A 1.5 kW geared motor with its own fan stands upright inside a closed steel housing on a cable-drum machine, and is fitted and removed through an opening 196 mm wide and 550 mm high in the housing's 250 mm wide rear wall. Design the piece that closes this opening: from the opening's centre, the wall has M6 threads at x = ±107 mm and z = −225, 0 and 225 mm. The fan is at the motor's top end, at z = 205 mm, and blows downward; the motor stands at least 20 mm behind the wall's outer face. The piece must let cooling air in and out and keep fingers out, carries no load, works in a dry workshop and comes off only for service; 60 a year.

With no load to carry, a flat sheet is enough. It is 3 mm S235, cut by laser in one go and painted; nothing needs bending, because six screws hold it flat against the wall.

The sheet measures 244 × 564 mm. That covers the screw lines at the sides, overlaps the opening by 7 mm above and below, and stays 3 mm inside each edge of the wall. The screw holes are 6.6 mm, so the hatch drops on without fitting.

Air passes through ten slots of 150 × 8 mm, five near the bottom and five near the top. Each group has 6,000 mm² of area. The fan draws cool air in through the upper group and blows it down over the motor, and the warm air leaves through the lower one. An 8 mm slot lets a fingertip in by less than 20 mm, which does not reach the motor. The middle stays closed, which keeps the sheet stiff between its centre screws.

The part in build123d (millimetres):

```python
"""Hatch, drawn flat about the opening's centre: its y is the wall's z, and z = 0 lies against the wall."""

from build123d import *

CLEAR = {4: 4.5, 5: 5.5, 6: 6.6, 8: 9, 10: 11, 12: 13.5, 16: 17.5, 20: 22}


def grid(xs, ys):
    return [(x, y) for y in ys for x in xs]


HATCH = (244, 564)
HATCH_SCREWS = grid((-107, 107), (-225, 0, 225))
VENT, VENT_ZS = (150, 8), [way * z for way in (-1, 1) for z in range(160, 250, 20)]  # for the motor's cooling air
LID_T = 3
CUT = Mode.SUBTRACT


def panel(xs, ys, r=0, mode=Mode.ADD):
    """A rectangle between two x and two y, in the open sketch."""
    with Locations(((xs[0] + xs[1]) / 2, (ys[0] + ys[1]) / 2)):
        size = abs(xs[1] - xs[0]), abs(ys[1] - ys[0])
        RectangleRounded(*size, r, mode=mode) if r else Rectangle(*size, mode=mode)


def about(size, at=0):
    return at - size / 2, at + size / 2


def pierce(d, points=((0, 0),)):
    """Through holes in the open sketch."""
    with Locations(*points):
        Circle(d / 2, mode=CUT)


size = HATCH
screws = HATCH_SCREWS
vents = VENT_ZS

with BuildPart() as p:
    with BuildSketch():
        RectangleRounded(*size, 8)
        pierce(CLEAR[6], screws)
        for z in vents:
            panel(about(VENT[0]), about(VENT[1], z), 3, CUT)
    extrude(amount=LID_T)

result = p.part
```
